A toy robot's servo needs its rear closed, and a free-turning block carried there opposite the driven one. 120,000 are needed a year. Datum: the output axis, with z = -10 the seam to the case and the outside toward -z.

- Case outline: x -10 to 20, y ±10; blocks may lie against its sides. Inside, the case is 13.6 mm wide at the seam.
- A 0.8 mm circuit board, x -6.5 to 7.3 and y ±6.5, lies against the case at the seam, and must be held there. Its two corners at x = -6.5 are cut off at 45°, 3.4 mm along each edge, to pass the screws.
- The motor's rear boss ends at x = 14.6, z = -12.8.
- The lead's grommet, with a 3.4 mm square neck, leaves through the x = -10 end at y = 2.8, z = -13.2. It is laid in before this part goes on. A tongue on the case, 3.2 mm wide, reaches down to z = -11.55 there and shuts the slot over the neck.
- Four screws, 1.4 x 24 mm, go in from this side at x -6.3 and 17.6, y ±6.3; heads seat at z = -15.6.
- The free block has a 4.2 mm bore on the axis and a 10 mm hub face at z = -17.3. A 2 mm thread-forming screw keeps it on.
- Side load on that block: up to 7 N, the robot's weight.

Board, motor and lead all have to be caught by this one part, so the ABS tray does its holding with ribs. Two of them end at z = -10.8 and clamp the board against the case. A post behind the motor stops 0.3 mm short of its boss, so that it limits the motor without loading its bearing. The grommet's slot is open to the seam, and the grommet needs no threading.

Outside, a 4 mm spigot stands 2.7 mm proud for the free block, with a pilot hole for its screw. Even with 7 N at the tip, its root sees 7 x 2.5 / 6.1 = 3 MPa. A raised disc 0.2 mm high lies 0.1 mm from the hub and keeps it from rubbing on the whole face.

The screw heads sink into 2.9 mm wells. Tongues on the long walls run 2.5 mm past the seam and lead the tray into the case. Ribbed sides keep the walls at 1.2 mm out to the block faces.

CAD program (CadQuery, mm):

```python
"""Servo back."""

import math
import cadquery as cq

DRAFT = 0.55  # degrees, in sockets, on studs and inside cases
GRID = 10
BLOCK = 2 * GRID
WALL = 1.5  # of the cases
EDGE_R = 0.5
LEAD_IN = 0.3
DIMPLE_D, DIMPLE_DEPTH = 1.4, 0.3  # a pin gate tears off in this, under the face


def rod(d, z0, z1, at=(0, 0), taper=0):
    """A round post or core pin, d across at z0; with draft it narrows toward z1."""
    if not taper:
        return cq.Workplane("XY", origin=(*at, z0)).circle(d / 2).extrude(z1 - z0)
    height = abs(z1 - z0)
    end_r = d / 2 - height * math.tan(math.radians(taper))
    way = cq.Vector(0, 0, math.copysign(1, z1 - z0))
    return cq.Workplane(obj=cq.Solid.makeCone(d / 2, end_r, height, cq.Vector(*at, z0), way))


SERVO_BACK = -17
SERVO_SEAM = -10
SERVO_WALL = 1.2  # and its ribs
POCKET_DEPTH = 2
SERVO_ROOM = GRID - POCKET_DEPTH - SERVO_WALL  # half the width inside
FLOOR = SERVO_BACK + SERVO_WALL
CASE_SCREWS = [(x, y) for x in (-6.3, 17.6) for y in (-6.3, 6.3)]
CASE_SCREW_D = 1.4
CASE_SCREW_SEAT = -15.6
LEAD_EXIT = cq.Vector(POCKET_DEPTH - GRID, 2.8, -13.2)
GROMMET_SLOT = 3.3
HUB_D, HUB_GAP = 10, 0.3
SPIGOT_D, SPIGOT_L = 4, 2.7  # the idler block turns on this
PILOT_D = 1.6
SWELL = 0.05  # the first mesh is nylon on nylon, and is moulded this much short of its shafts, which it makes up in room air
MOTOR_AT = (7.7 + 6.825 + SWELL, 0)
END_PLAY = 0.1
TONGUE_L = 2.5
SERVO_MOTOR_L = 12
MOTOR_BOSS_L, MOTOR_SLACK = 0.8, 0.3  # a motor's rear bearing, and the room behind it
SERVO_BOARD_T = 0.8


def servo_recesses():
    """The pockets between the ribs of the servo's sides. At the lead end their walls slope, so that the corner ribs run askew."""
    rib, edge, far = SERVO_WALL / 2, GRID - SERVO_WALL, BLOCK - SERVO_WALL
    bottom = GRID - POCKET_DEPTH
    askew = bottom - 1
    pockets = (
        cq.Workplane("XY", origin=(0, 0, FLOOR))
        .polyline([(-edge, GRID), (-rib, GRID), (-rib, bottom), (-askew, bottom)]).close()
        .polyline([(rib, GRID), (GRID - rib, GRID), (GRID - rib, bottom), (rib, bottom)]).close()
        .polyline([(GRID + rib, GRID), (far, GRID), (far, bottom), (GRID + rib, bottom)]).close()
        .polyline([(-GRID, rib), (-GRID, edge), (-bottom, askew), (-bottom, rib)]).close()
        .extrude(SERVO_SEAM - FLOOR)
        .mirror("XZ", union=True)
    )
    for at in CASE_SCREWS:
        pockets = pockets.cut(rod(4.8, FLOOR - 0.2, FLOOR + 1.4, at))  # swellings round the screw heads
    return pockets


def servo_room(boss_d):
    """The room inside, from the seam to the floor, with a screw boss in each corner."""
    depth = SERVO_SEAM - FLOOR
    room = (
        cq.Workplane("XY", origin=(GRID / 2 + POCKET_DEPTH / 2, 0, SERVO_SEAM))
        .rect(SERVO_ROOM + BLOCK - SERVO_WALL, 2 * SERVO_ROOM)
        .extrude(-depth, taper=DRAFT)
    )
    for at in CASE_SCREWS:
        room = room.cut(rod(boss_d, SERVO_SEAM, FLOOR, at, -DRAFT))
    return room


def tongues(x0, x1, thick, root, seam):
    """A rib on each long wall of a servo shell, which runs on past the seam and leads the next shell on."""
    inside = SERVO_ROOM - 0.04
    y0, y1 = inside - thick - 0.1, SERVO_ROOM + 0.5
    rib = (
        cq.Workplane("XY", origin=((x0 + x1) / 2, (y0 + y1) / 2, root))
        .rect(x1 - x0, y1 - y0)
        .extrude(seam - root, taper=DRAFT)
    )
    tongue = (
        cq.Workplane("XY", origin=((x0 + x1) / 2, inside - thick / 2, seam))
        .rect(x1 - x0 - 0.2, thick)
        .extrude(TONGUE_L)
        .faces(">Z").edges().chamfer(LEAD_IN)
    )
    return rib.union(tongue).mirror("XZ", union=True)


def lead_slot(outlet, seam):
    """The slot in which a grommet lies, open to the seam."""
    x, y, z = outlet.toTuple()
    depth = seam - (z - GROMMET_SLOT / 2)
    spread = 2 * depth * math.tan(math.radians(DRAFT))
    return (
        cq.Workplane("XY", origin=(x + (WALL + 0.1) / 2, y, seam))
        .rect(WALL + 0.5 + spread, GROMMET_SLOT + spread)
        .extrude(-depth, taper=DRAFT)
    )


back = (
    cq.Workplane("XY", origin=(GRID / 2, 0, SERVO_BACK))
    .box(GRID + BLOCK, 2 * GRID, SERVO_SEAM - SERVO_BACK, centered=(True, True, False))
    .edges("|Z or <Z").fillet(EDGE_R)
    .cut(servo_recesses())
    .cut(servo_room(3.4))
)

clamps = (
    cq.Workplane("XY", origin=(0, 0, FLOOR))
    .pushPoints([(0, side * (SERVO_ROOM - 0.3)) for side in (-1, 1)])
    .rect(4, 1.6)
    .extrude(SERVO_SEAM - SERVO_BOARD_T - FLOOR, taper=DRAFT)
)
back = back.union(clamps)  # these clamp the board
back = back.union(tongues(8.5, 11.5, SERVO_WALL, FLOOR, SERVO_SEAM))
back = back.union(rod(3, FLOOR, -SERVO_MOTOR_L - MOTOR_BOSS_L - MOTOR_SLACK, MOTOR_AT))  # behind the motor

spigot = rod(SPIGOT_D, SERVO_BACK, SERVO_BACK - SPIGOT_L).faces("<Z").edges().chamfer(LEAD_IN)
back = (
    back.union(rod(SPIGOT_D, FLOOR, FLOOR + 3))
    .union(rod(HUB_D - 2, SERVO_BACK, SERVO_BACK - HUB_GAP + END_PLAY))
    .union(spigot)
    .cut(rod(PILOT_D, SERVO_BACK - SPIGOT_L, FLOOR + 3, taper=DRAFT))
    .cut(lead_slot(LEAD_EXIT, SERVO_SEAM))
)

for at in CASE_SCREWS:
    back = back.cut(rod(CASE_SCREW_D + 0.1, CASE_SCREW_SEAT, SERVO_SEAM, at, -DRAFT))
    back = back.cut(rod(2.9, SERVO_BACK, CASE_SCREW_SEAT, at))
back = back.cut(rod(DIMPLE_D, SERVO_BACK, SERVO_BACK + DIMPLE_DEPTH, (12.6, 0), 10))  # between the far screws

result = back
```
